Please draw the bottom cover of a toy quadcopter's drive pod. It also serves as the landing foot, and there are four on each of 100,000 aircraft a year.

Origin: the rotor's axis at ground level, mm. The motor's axis is at x 7.25. Its can is 7 across and runs from z 23.6 down to z 3.6, where two leads leave it; they rise again beside the can on the +x side. The pod's open rim is at z 12.5, two merged circles of radius 7.6 round the rotor and 6.3 round the motor, with a 0.75 wall. The rotor's shaft ends at z 16. Inside the pod a deck, z 23.6 to 24.4, has two openings at x 0, y ±3.85, each 2.3 along x and 1.45 along y. A gear turns above z 25.9.

A bad landing puts 12 N sideways on the foot. The motor gets hot and air comes down along it, so that air needs a way out. Hand assembly, no tools.

Landing knocks reach the motor through this piece, so it has to steady the can as well as cover it. Three stepped ribs inside the foot centre the can's tail with 0.075 mm of room and back its rim 0.15 mm below. Between them the leads can turn and rise.

It is moulded in polypropylene with a 0.7 mm wall. Only the foot round the motor reaches the ground; under the rotor's shaft the floor stays at z 10. Four slots, 1.2 mm wide, and two 3 mm holes in the sole let the warm air out.

Two clips reach up through the deck's openings. They are nearly 14 mm long, so bending 0.43 mm past the edge strains them by only 1.5 x 0.8 x 0.43 / 13.8² = 0.3%. Their heads end 0.4 mm below the gear. Windows in the floor under the barbs let the tool's steel form them without a slide. Four small lugs centre the cover in the pod's rim.

The part in FreeCAD (millimetres):

```python
"""Pod cover."""

import math

import FreeCAD as App
import Part
from FreeCAD import Vector

FINE_DRAFT = 0.6  # ribs, bosses and bores
PLAY = 0.15
RIB = 0.75
CARRIER_WALL = 0.7
MODULE = 0.3
PINION_Z = 10
GEAR_Z = 38
CENTRES = MODULE * (PINION_Z + GEAR_Z) / 2 + 0.05
POD_R, POD_MOTOR_R = 7.6, 6.3
POD_FLOOR = 10
POD_LOW = 12.5
COVER_WALL = 0.7
FOOT_R, FOOT_SLOT, FOOT_SLOTS = 5.9, 1.2, {50: 8, -50: 8, 135: 4, -135: 4}  # each slot's angle and height
TAIL_RIBS, TAIL_GRIP, SOLE_VENTS, SOLE_VENT_D = (30, 180, 330), 2.5, (105, 255), 3
DECK = 23.6  # the motor's front face
DECK_TOP = DECK + 0.8
MOTOR_D = 7
MOTOR_L = 20
CLIP_AT, CLIP_W, CLIP_T, CLIP_BARB, CLIP_HEAD, CLIP_ROOM = 4.5, 2, 0.8, 0.5, 1, 0.1  # two clips hang the pod cover from the deck
CLIP_CATCH = DECK_TOP + CLIP_ROOM  # the barbs clear the deck before the cover's rim seats


def tan(degrees):
    return math.tan(math.radians(degrees))


def polar(radius, degrees):
    return radius * math.cos(math.radians(degrees)), radius * math.sin(math.radians(degrees))


def post(at, d, tip, root, draft=FINE_DRAFT):
    """A round boss or core pin, d across at the height tip, that grows by its draft toward the height root."""
    radii = d / 2, d / 2 + abs(root - tip) * tan(draft)
    place = Vector(*at, min(tip, root))
    if not draft:
        return Part.makeCylinder(d / 2, abs(root - tip), place)
    return Part.makeCone(*(radii if tip < root else radii[::-1]), abs(root - tip), place)


def rib(at, size, tip, root, draft=FINE_DRAFT, turn=0):
    """A rectangular rib or pocket of that size at the height tip, that grows by its draft toward the height root."""
    sections = []
    for z in sorted((tip, root)):
        grown = abs(z - tip) * tan(draft)
        x, y = size[0] / 2 + grown, size[1] / 2 + grown
        sections.append(Part.makePolygon([Vector(-x, -y, z), Vector(x, -y, z), Vector(x, y, z), Vector(-x, y, z), Vector(-x, -y, z)]))
    block = Part.makeLoft(sections, True, True)
    return block.rotated(Vector(0, 0, 0), Vector(0, 0, 1), turn).translated(Vector(*at, 0))


def plate(points, thickness, angle, at=(0, 0)):
    """An upright plate with its outline in (radius, height), centred on the ray at that angle from the point at."""
    outline = [Vector(r, -thickness / 2, z) for r, z in points]
    block = Part.Face(Part.makePolygon(outline + outline[:1])).extrude(Vector(0, thickness, 0))
    return block.rotated(Vector(0, 0, 0), Vector(0, 0, 1), angle).translated(Vector(*at, 0))


MOTOR_AT = (CENTRES, 0)


def foot_slots():
    """The cooling air that came down along the motor leaves by the slots."""
    slots = [rib((CENTRES + x, y), (2.4, FOOT_SLOT), top, -1, turn=angle) for angle, top in FOOT_SLOTS.items() for x, y in [polar(FOOT_R + 0.1, angle)]]
    return slots + [post((CENTRES + x, y), SOLE_VENT_D, COVER_WALL, -1, draft=0) for angle in SOLE_VENTS for x, y in [polar(SOLE_VENT_D / 2 + 1.1, angle)]]


def clip_windows():
    """The steel that forms each clip's barb comes up through the cover's floor."""
    return [rib((0, side * (CLIP_AT + 0.75)), (CLIP_W + 0.2, 1.5), CLIP_CATCH, POD_FLOOR - 1) for side in (1, -1)]


def cover_body(inset):
    top = POD_LOW + bool(inset)
    pod = post((0, 0), 2 * (POD_R - inset - (POD_LOW - POD_FLOOR) * tan(3)), POD_FLOOR + inset, top, draft=3)
    foot = post(MOTOR_AT, 2 * (FOOT_R - inset), inset, top, draft=math.degrees(math.atan2(POD_MOTOR_R - FOOT_R, POD_LOW)))
    sole_edge = min(foot.Edges, key=lambda e: e.CenterOfMass.z)
    foot = foot.makeFillet(1.5 - inset, [sole_edge])
    return pod.fuse(foot).removeSplitter()


def make_pod_cover():
    lip = POD_R - CARRIER_WALL - 0.05 - PLAY
    room = cover_body(COVER_WALL)
    for angle in TAIL_RIBS:  # stepped ribs back the motor's rim and centre its tail
        can, seat = MOTOR_D / 2 + PLAY / 2, DECK - MOTOR_L - PLAY
        outline = [(can - 0.8, 0), (can - 0.7, seat), (can, seat), (can, seat + TAIL_GRIP - 1), (can + 0.5, seat + TAIL_GRIP), (FOOT_R, seat + TAIL_GRIP), (FOOT_R, 0)]
        room = room.cut(plate(outline, RIB, angle, MOTOR_AT))

    cover = cover_body(0).cut(room)
    for slot in foot_slots():
        cover = cover.cut(slot)
    for angle in (60, 140, 220, 300):  # lugs that centre it in the pod
        outline = [(lip - 0.9, POD_FLOOR + 0.3), (lip + 0.4, POD_FLOOR + 0.3), (lip + 0.4, POD_LOW), (lip, POD_LOW), (lip - 0.2, POD_LOW + 1), (lip - 0.8, POD_LOW + 1)]
        cover = cover.fuse(plate(outline, COVER_WALL, angle))
    cover = cover.removeSplitter()

    back = CLIP_AT - CLIP_T
    stem = rib((0, CLIP_AT - CLIP_T / 2), (CLIP_W, CLIP_T), CLIP_CATCH, POD_FLOOR + COVER_WALL / 2)
    outline = [(back, CLIP_CATCH), (CLIP_AT + CLIP_BARB, CLIP_CATCH), (CLIP_AT + CLIP_BARB, CLIP_CATCH + 0.2), (CLIP_AT - 0.1, CLIP_CATCH + CLIP_HEAD), (back, CLIP_CATCH + CLIP_HEAD)]
    clip = stem.fuse(plate(outline, CLIP_W, 90)).removeSplitter()
    for part in (clip, clip.mirror(Vector(0, 0, 0), Vector(0, 1, 0))):
        cover = cover.fuse(part)
    for window in clip_windows():
        cover = cover.cut(window)
    return cover.removeSplitter()


result = make_pod_cover()
Part.show(result)
```
